- A beam with two casters rocks 3° each way under a robot's nose. This pin is its pivot.
- Datum: the rear face of the rear supporting plate; the pin runs forward from there.
- Supports: two 10 mm steel plates with 25 mm reamed holes, from 0 to 10 mm and from 116 to 126 mm.
- Between them: two sintered bronze bushes of 25 mm bore, from 10.5 to 35.5 mm and from 90.5 to 115.5 mm. They turn on the pin.
- Lock: a 5 mm keeper plate on the front plate's front face, with its straight edge 9.1 mm from the pin's axis. It must stop the pin from turning and from sliding out.
- Load: up to 16 kN across the pin, of which the front bush and the front plate take up to 9 kN.
- Fitted from the front. No regular greasing.
- 500 a year.

The bushes must wear against something hard and smooth, so the pin is 42CrMo4 bright bar, hardened and centreless ground to 24.96 mm. That leaves 0.04 mm in the reamed holes, and the pin slides in by hand.

The front end takes the most, 9 kN. From the middle of a plate to the middle of its bush is 18 mm, so the bending moment is 162 Nm, or about 106 MPa. The front bush sees 9,000/(25 × 25) = 14 MPa.

One slot does both locking jobs. It starts 126 mm from the rear end, flush with the front plate, and is 5.2 mm wide for the 5 mm keeper. Its floor is flat, 9 mm from the axis, so the keeper's edge blocks both turning and sliding. It lies outside the supports, where the pin carries no bending.

The pin is 138 mm long. Chamfers of 1 mm lead it through four bores.

The part in FreeCAD (millimetres):

```python
"""Cross pin."""

import FreeCAD as App
import Part
from FreeCAD import Vector

WALL_T = 10
WALL_FRONT = 286
PIVOT_LUG_Y = 392
PIVOT_D = 25
KEEPER_T = 5
KEEPER_IN = 9

PIN_PLAY, SLOT_DEPTH = 0.04, PIVOT_D / 2 - KEEPER_IN
CROSS_SLOT = PIVOT_LUG_Y + 2 * WALL_T - WALL_FRONT
CROSS_PIN_L = CROSS_SLOT + KEEPER_T + 7
d = PIVOT_D
length = CROSS_PIN_L
slot = CROSS_SLOT

r = (d - PIN_PLAY) / 2
p = Part.makeCylinder(r, length)
p = p.makeChamfer(1, [e for e in p.Edges if isinstance(e.Curve, Part.Circle)])
p = p.cut(Part.makeBox(d, 5, KEEPER_T + 0.2, Vector(-d / 2, SLOT_DEPTH - d / 2 - 5, slot)))

result = p
Part.show(result)
```
